This housing joins a drone's motor to its arm tube and shelters the speed controller. Datum: the motor's axis crossing the tube's axis, x outwards, z up.

- Tube: 30 mm outside, 28 inside, ends at x = -55.5, with a 4.05 mm hole across it along y at x = -68 for a locating sleeve, which has an M3 bolt through it. Two 4.3 mm power leads and a 2.4 mm signal lead come through the tube to the controller.
- Motor: base on z = 18, four M4 threads on a 30 mm circle at 45° to x, shaft end in the middle. Its leads enter at x = -23 with a plug of 21 x 8.4 mm.
- Floor cover: 100 x 42 mm, from x = -54 to 46, top face at z = -23, with 3.4 mm holes at x = -50.4 and 42.4, y = ±17.2.
- Controller: 72 x 30 mm, stands on that cover, centred on the motor's axis, 28 mm high with its socket. It is potted, and needs air.

Loads are 85 N upwards or 100 N sideways at the motor, and 10 N·m through the cover from a knocked nozzle. We need 1,200 a year, for use in spray mist.

One piece of 6061-T6 carries motor, tube and cover, so no joint lies between the motor's seat and the tube's. It is milled from the solid and anodised.

A pocket of 95 x 38 mm, open below, takes the controller. That leaves 2 mm side walls, 2.5 mm ends and a 4 mm roof under the motor. The pocket's 13 mm corner radii leave metal for four M3 threads, 7 mm deep. The nozzle's 10 N·m, over their 92.8 mm spacing, pulls the two screws at one end with about 55 N each if the cover stays stiff.

The tube enters a 34 mm long collar, bored 30.1 mm to a floor at x = -55, so its end has 0.5 mm of room. A slit with an M3 screw underneath grips it, and a 4.05 mm cross hole takes the locating sleeve. A 26 mm way lets the wires through. Its edges are rounded to 0.5 mm at both ends, because the power leads pass close by and would chafe on sharp ones as the arm shakes.

The roof has a 22 x 10 mm slot, so the motor's plug passes already fitted. Twelve slots of 36 x 2 mm in each side let air through. They let mist in too, and the lowest slots lie 8 mm above the cover, so with them alone liquid could stand that deep round the controller. A notch in each side wall's lower edge at x = -4, 8 mm wide and 5 mm high, lets it out at the cover's level. Surface tension could still hold back about 5 mm of water behind it, and about 10 mm behind a notch of only 5 x 2 mm.

CAD program (FreeCAD, mm):

```python
"""Motor box."""

import math
import FreeCAD as App
import Part
from FreeCAD import Vector

PITCH = {3: 0.5, 4: 0.7, 5: 0.8, 6: 1, 8: 1.25}
CLEAR = {3: 3.4, 4: 4.5}
LEAD_IN = 0.4
TUBE_BORE = 30.1
SLEEVE_D, SLEEVE_FLATS, WIRE_WAY = 34, 33, 26
LUG_W, LUG_L, LUG_Z, LUG_R, RIB_R = 12, 10, -25.5, 5.5, 3.5
PINCH_Z, SLIT, SAW_D, SAW_Z, SAW_X = -21.5, 1.5, 40, -31, 6
DOWEL_HOLE = 4.05
FLANGE = 36
BOX_IN, BOX_OUT, BOX_W, BOX_TOP, BOX_BOTTOM = -54, 46, 42, 18, -23
BOX_WALL, BOX_END, BOX_ROOF, BOX_POCKET_R = 2, 2.5, 4, 13
COLLAR_END, COLLAR_FLOOR, COLLAR_BOLT = -88, -55, -68
COVER_SCREWS = [(x, y) for x in (BOX_IN + 3.6, BOX_OUT - 3.6) for y in (-17.2, 17.2)]
COVER_TAP = 7
VENT_X, VENT_L, VENT_W, VENT_Z = (-26, 18), 36, 2, [-14 + 4.4 * k for k in range(6)]
WAY_EDGE = 0.5  # radius on both ends of the wires' way
DRAIN_X, DRAIN_W, DRAIN_H = -4, 8, 5
SHAFT_HOLE = 14
PHASE_X = -23
PLUG_WAY = (22, 10)
MOTOR_PCD = 30
X, Y, Z = Vector(1, 0, 0), Vector(0, 1, 0), Vector(0, 0, 1)


def polar(r, angle, z=0):
    return Vector(r * math.cos(math.radians(angle)), r * math.sin(math.radians(angle)), z)


def bolt_circle(d, z, start=45):
    return [polar(d / 2, start + 90 * k, z) for k in range(4)]


def rod(at, way, d, length):
    return Part.makeCylinder(d / 2, length, Vector(*at), way)


def tapped(at, way, d, depth):
    """A blind thread with its core hole three pitches deeper."""
    return [rod(at, way, d, depth), rod(at, way, d - PITCH[d], depth + 3 * PITCH[d])]


def seat(at, way, d, depth):
    """A bore with a lead-in."""
    return [rod(at, way, d, depth), Part.makeCone(d / 2 + LEAD_IN, d / 2, LEAD_IN, Vector(*at), way)]


def slot(length, width, depth):
    """A slot along x, centred on the origin and extruded up."""
    h, r = (length - width) / 2, width / 2
    edges = [
        Part.LineSegment(Vector(-h, -r, 0), Vector(h, -r, 0)).toShape(),
        Part.Arc(Vector(h, -r, 0), Vector(h + r, 0, 0), Vector(h, r, 0)).toShape(),
        Part.LineSegment(Vector(h, r, 0), Vector(-h, r, 0)).toShape(),
        Part.Arc(Vector(-h, r, 0), Vector(-h - r, 0, 0), Vector(-h, -r, 0)).toShape(),
    ]
    return Part.Face(Part.Wire(edges)).extrude(Z * depth)


def sleeve_body(x, length):
    """A tube's sleeve with flats for the cross bolt and the pinch lug below."""
    body = rod((x, 0, 0), X, SLEEVE_D, length)
    body = body.common(Part.makeBox(length, SLEEVE_FLATS, 2 * SLEEVE_D, Vector(x, -SLEEVE_FLATS / 2, -SLEEVE_D)))
    body = body.fuse(Part.makeBox(length, LUG_W, -LUG_Z, Vector(x, -LUG_W / 2, LUG_Z))).removeSplitter()
    corners = [
        e for e in body.Edges
        if abs(e.BoundBox.XLength - length) < 0.01
        and abs(abs(e.CenterOfMass.y) - LUG_W / 2) < 0.01
        and LUG_Z + 1 < e.CenterOfMass.z < 0
    ]
    return body.makeFillet(LUG_R, corners)


def waist(mouth, end):
    """What is cut from under a sleeve behind its lug."""
    start = mouth + LUG_L
    block = Part.makeBox(end - start, 2 * SLEEVE_D, SLEEVE_D, Vector(start, -SLEEVE_D, -FLANGE / 2 - SLEEVE_D))
    return block.makeFillet(RIB_R, [e for e in block.Edges if e.BoundBox.YLength > 1])


def slit_sleeve(mouth, foot, bolt, waist_end):
    """A sleeve along x with its slit, pinch screw and cross bolt."""
    sleeve = sleeve_body(mouth, foot - mouth).cut(waist(mouth, waist_end))
    for tool in (
        rod((mouth + SAW_X, -SLIT / 2, SAW_Z), Y, SAW_D, SLIT),
        rod((mouth + LUG_L / 2, 0, PINCH_Z), Y, CLEAR[3], LUG_W),
        rod((mouth + LUG_L / 2, 0, PINCH_Z), -Y, 3, LUG_W),
        rod((bolt, -SLEEVE_D, 0), Y, DOWEL_HOLE, 2 * SLEEVE_D),
    ):
        sleeve = sleeve.cut(tool)
    return sleeve


def box_pocket():
    pocket = Part.makeBox(
        BOX_OUT - BOX_IN - 2 * BOX_END,
        BOX_W - 2 * BOX_WALL,
        BOX_TOP - BOX_ROOF - BOX_BOTTOM,
        Vector(BOX_IN + BOX_END, -BOX_W / 2 + BOX_WALL, BOX_BOTTOM),
    )
    return pocket.makeFillet(BOX_POCKET_R, [e for e in pocket.Edges if e.BoundBox.ZLength > 1])


box = Part.makeBox(BOX_OUT - BOX_IN, BOX_W, BOX_TOP - BOX_BOTTOM, Vector(BOX_IN, -BOX_W / 2, BOX_BOTTOM))
box = box.fuse(slit_sleeve(COLLAR_END, BOX_IN, COLLAR_BOLT, BOX_IN)).removeSplitter()
for tool in seat((COLLAR_END, 0, 0), X, TUBE_BORE, COLLAR_FLOOR - COLLAR_END):
    box = box.cut(tool)
box = box.cut(box_pocket())
box = box.cut(rod((COLLAR_FLOOR, 0, 0), X, WIRE_WAY, BOX_POCKET_R)).removeSplitter()

curves = [e for e in box.Edges if not isinstance(e.Curve, (Part.Line, Part.LineSegment))]
way_edges = [e for e in curves if all(abs(math.hypot(p.y, p.z) - WIRE_WAY / 2) < 0.01 for p in e.discretize(3))]
box = box.makeFillet(WAY_EDGE, way_edges)  # the power leads pass close by

vent = slot(VENT_L, VENT_W, 2 * BOX_W).rotated(Vector(0, 0, 0), X, 90)
box = box.cut([vent.translated(Vector(x, BOX_W, z)) for x in VENT_X for z in VENT_Z])

# a drain in each side wall
box = box.cut(Part.makeBox(DRAIN_W, 2 * BOX_W, DRAIN_H, Vector(DRAIN_X - DRAIN_W / 2, -BOX_W, BOX_BOTTOM)))

roof = BOX_TOP - BOX_ROOF
openings = [rod((0, 0, roof), Z, SHAFT_HOLE, BOX_ROOF)]
openings += [rod(p, Z, CLEAR[4], BOX_ROOF) for p in bolt_circle(MOTOR_PCD, roof)]  # the 6215 motor's base
openings.append(slot(*PLUG_WAY, BOX_ROOF).rotated(Vector(0, 0, 0), Z, 90).translated(Vector(PHASE_X, 0, roof)))
box = box.cut(openings)

for x, y in COVER_SCREWS:
    for tool in tapped((x, y, BOX_BOTTOM), Z, 3, COVER_TAP):
        box = box.cut(tool)

result = box.removeSplitter()
Part.show(result)
```
